The body of a robot vacuum's floor roller, which holds the sweeping strips and is lifted out for cleaning. Positions run along its axis from the middle, positive toward the drive.

- Strips: two of rubber and two of bristle, in turn, 90 degrees apart, glued. Each is 1.5 thick and 140 long, from -70 to 70. The rubber is 10.25 deep and its edge must run at radius 18.95.
- Drive: a 6.8 mm hexagon with a tapered point reaches in to 74. The gear case's wall is at 80. The roller must find the hexagon by feel.
- Idle end: a 688 bearing (8 by 16 by 5) from -79 to -74. A fixed collar of 22.4 bore surrounds the last 2 mm.
- 1,190 rpm; 0.05 N m running, 0.14 N m at a jam.
- Hair, grit and damp.
- 50,000 a year.

The strips' depth puts their groove floors at radius 8.7. A core of radius 10.5 then gives grooves 1.8 deep for the glue, and passes the idle end's collar with 0.7 to spare.

ABS suits the low load and takes glue well. The mould parts along the axis, with slides for both ends and for the two grooves that lie in the parting. A solid core would sink, so a long bore runs from the idle end, tapering from 14.8 to 12.1 across. Under the grooves 1.3 of wall is left at its wide end.

The bearing's seat is 0.06 under size over a 2.9 land, with a lead-in before it. At the other end the hexagon socket is 7.05 across flats, and its mouth flares to 9.65 to guide the drive in. A 2.5 web parts socket and bore. Near the drive the core narrows to a neck with one 24 mm disc.

The part in CadQuery (millimetres):

```python
"""Roller core."""

import math
import cadquery as cq

DRAFT = 0.6
BEARING_TIGHT = 0.06
ROLLER_END = 79
BLADE_END = 70
CORE_R = 10.5
ROLLER_HEX = 6.8
HEX_LEAD = 1.3
BLADE_T, GROOVE_DEPTH = 1.5, 1.8


def ring(section):
    """A section of (radius, y) corners, revolved about y."""
    return cq.Workplane("XY").polyline(section).close().revolve(360, (0, 0, 0), (0, 1, 0))


def bearing_seat(diameter, floor, mouth):
    """The section of a ball bearing's seat: a straight land, then a lead-in."""
    way, land = math.copysign(1, mouth - floor), (diameter - BEARING_TIGHT) / 2
    return [(0, floor), (land, floor), (land, floor + way * 2.9), (diameter / 2 + 0.04, mouth - way * 0.4), (diameter / 2 + 0.35, mouth), (0, mouth)]


def roller_bore():
    """The roller's hollow, with the 688 bearing's seat at the idle end; along y."""
    hollow = ring([(0, -ROLLER_END + 5), (7.4, -ROLLER_END + 5), (6.05, BLADE_END), (0, BLADE_END)])
    return ring(bearing_seat(16, -ROLLER_END + 5, -ROLLER_END)).union(hollow)


def roller_socket():
    """The hexagon that drives the roller, with its lead-in; along y."""
    flat = ROLLER_HEX / 2 + 0.125
    mouth = ring([(0, ROLLER_END - HEX_LEAD - 0.2), (flat - 0.2, ROLLER_END - HEX_LEAD - 0.2), (flat + HEX_LEAD, ROLLER_END), (0, ROLLER_END)])
    return (
        cq.Workplane("XZ", origin=(0, ROLLER_END, 0))
        .polygon(6, 4 * flat / math.sqrt(3))
        .extrude(ROLLER_END - BLADE_END - 2.5, taper=DRAFT)
        .union(mouth)
    )


body = ring([(0, -ROLLER_END), (CORE_R, -ROLLER_END), (CORE_R, BLADE_END + 2), (7, BLADE_END + 3), (7, ROLLER_END - 3.9), (12, ROLLER_END - 3), (12, ROLLER_END - 1.4),
             (7, ROLLER_END - 1.4), (7, ROLLER_END), (0, ROLLER_END)])

grooves = (
    cq.Workplane("XZ")
    .polarArray(CORE_R + (1 - GROOVE_DEPTH) / 2, 0, 360, 4)
    .rect(GROOVE_DEPTH + 1, BLADE_T)
    .extrude(BLADE_END, both=True)
)

result = body.cut(roller_bore()).cut(roller_socket()).cut(grooves)
```
